Cooling air in a power supply runs forward to a fan. It would rather slip past a large capacitor on the left than push through the heat sink fins on the right. This part closes the left way.

Datum: case lower left front corner; x right, y rearward, z up; mm.
- Space to close: from a control card's face at x 6 to power devices at x 43.2; from the board at z 6.6 to the lined roof at z 38.8.
- Free depth: y 76 to 82.7, where a screw head on the power devices begins.
- Open beside this space: the card ends at z 33.6 and stands about 3 mm off the lined wall behind it; the power devices span z 10.8 to 31.8, and their heat sink's face is 5 mm behind theirs.
- The way along the fins has about 290 mm² open.
- Two chokes just ahead, centred at x 13 and 38.5, z 19, lose 2.5 W each and still need some air.
- A bundle of thin leads, about 5 across, runs through near x 36.5 under the roof, and is laid in from above.
- The card stands on its pins alone and needs steadying.
- V-0; no hard contact with live parts; 300,000 a year.

Foam seals against uneven neighbours without scratching them, so this is a 4 mm sheet of closed-cell silicone foam, V-0, cut on a steel-rule die.

It is 37 mm wide and 32.7 mm high, 0.5 mm more than the gap, so the roof squeezes it shut when the cover goes on. Silicone adhesive holds its foot to the board and its left edge to the control card, which steadies the card.

Two 10 mm holes at z 16 let air through to the chokes. Together they open about 157 mm². Slots behind and above the card, and above and below the power devices, leave some 150 mm² more. Against the 290 mm² along the fins, that sends only about half of the air through the fins, judged by area. So as drawn the sheet doesn't close the left way, and it must change. Holes of 7 mm would raise the fins' share to about 56%, at the chokes' cost. Tabs at the two top corners, over the card from z 33.6 out to x 2.5 and over the power devices from z 31.8 out to x 48, would close some 50 mm² of the slots and still go in from above. Both together give the fins about 62%, and leave the chokes about a sixth of the air for their 5 W. The slots behind the card and below the devices stay open.

A notch at the top, 5 mm wide and 6 mm deep, takes the leads. It is open upward, so they are laid in rather than threaded. The right edge stops 0.2 mm short of the power devices.

The part in FreeCAD (millimetres):

```python
"""Air baffle. Shuts the way past the bulk capacitor, so that the air goes through the fins. Two holes cool the line chokes, and the notch holds the leads.

Drawn lying flat: x is the case's x, y is the case's z, and z runs forward from the rear face, which stands at the case's y 82.5."""

import FreeCAD as App
import Part
from FreeCAD import Vector

height = 40
sheet = 0.8
film = 0.4
baffle_x = (6, 43)
baffle_t = 4
baffle_squeeze = 0.5
bleed_x, bleed_z, bleed_d = (15.5, 33.5), 16, 10
loom_x = 36.5
loom_notch = (5, 6)
board_z = 5
board_t = 1.6
deck = board_z + board_t


def rounded_block(length, width, corner, radius):
    """A block as thick as the baffle, with its upright edges rounded."""
    block = Part.makeBox(length, width, baffle_t, corner)
    upright = [e for e in block.Edges if e.BoundBox.ZLength > baffle_t / 2]
    return block.makeFillet(radius, upright)


top = height - sheet - film + baffle_squeeze
baffle = rounded_block(
    baffle_x[1] - baffle_x[0], top - deck, Vector(baffle_x[0], deck, 0), 1
)
bleeds = [
    Part.makeCylinder(bleed_d / 2, baffle_t, Vector(x, bleed_z, 0)) for x in bleed_x
]
notch = rounded_block(
    loom_notch[0],
    2 * loom_notch[1],
    Vector(loom_x - loom_notch[0] / 2, top - loom_notch[1], 0),
    1.5,
)

result = baffle.cut(bleeds + [notch])
Part.show(result)
```
